Once a year or so, someone drains the heating side of a heat exchanger with bare, wet fingers. Design the plug they turn.

- It screws into a stainless steel boss. From the boss's flat outer face, which is 18 mm across, there is a 9 mm bore, 2.5 mm deep, with its mouth opened to 9.6 mm. M8 x 1 thread follows, to a depth of 11.3 mm, where a water tunnel begins. The tip shouldn't enter the tunnel.
- A bought O-ring, 6.5 x 1.5 mm, seals in the 9 mm bore. It needs 15 to 30% squeeze however hard the plug is turned, and it must come out with the plug.
- The thread must not seize after years in heating water at up to 110 °C.
- Pressure is 10 bar, 15 bar on test: 95 N outward on the bore's area.
- The plug may stand up to 15 mm out from the boss.
- 20,000 a year.

Seizing decides the material. Stainless in a stainless thread tends to gall, so the plug is C360 brass, which also turns and knurls easily. Nickel plating protects it in the damp.

The O-ring sits in a relief between head and thread, 6.6 mm in diameter and 2.5 mm long. In the 9 mm bore that leaves 1.2 mm for the 1.5 mm cord, a squeeze of 20%. The thread keeps the ring captive when the plug comes out. The relief is the thinnest section, and 95 N on its 34 mm² is 3 MPa.

A 12 mm neck stops on the boss's face, outside the 9.6 mm mouth. It closes the gland metal to metal, so tightening harder doesn't squeeze the ring more.

The stem is 11 mm long and ends 0.3 mm short of the tunnel, with a 0.7 mm chamfer to start the thread. The head is 14 mm across and 8.5 mm long, with 54 fine knurl grooves for wet fingers.

CAD program (CadQuery, mm):

```python
"""Drain plug. The O-ring sits in the thread's relief; the neck stops on the boss at z = 0 and shuts the gland. The head is knurled."""

import cadquery as cq

EDGE = 0.3
DRAIN_D = 8
RELIEF_D = 6.6
GLAND_L = 2.5
NECK_D, NECK_L = 12, 1.5
HEAD_D, HEAD_L, HEAD_EDGE = 14, 8.5, 0.6
KNURLS, KNURL_DEPTH = 54, 0.25
STEM_L, TIP = 11, 0.7

head = (
    cq.Workplane("XY", origin=(0, 0, NECK_L))
    .circle(HEAD_D / 2)
    .extrude(HEAD_L)
    .faces(">Z").edges().chamfer(HEAD_EDGE)
    .faces("<Z").edges().chamfer(EDGE)
)
neck = cq.Workplane("XY").circle(NECK_D / 2).extrude(NECK_L)
relief = cq.Workplane("XY").circle(RELIEF_D / 2).extrude(-GLAND_L)
drain = (
    cq.Workplane("XY", origin=(0, 0, -STEM_L))
    .circle(DRAIN_D / 2)
    .extrude(STEM_L - GLAND_L)
    .faces("<Z").edges().chamfer(TIP)
)
knurls = (
    cq.Workplane("XY", origin=(0, 0, NECK_L))
    .polarArray(HEAD_D / 2, 0, 360, KNURLS)
    .polygon(4, 2 * KNURL_DEPTH)
    .extrude(HEAD_L)
)

result = head.union(neck).union(relief).union(drain).cut(knurls)
```
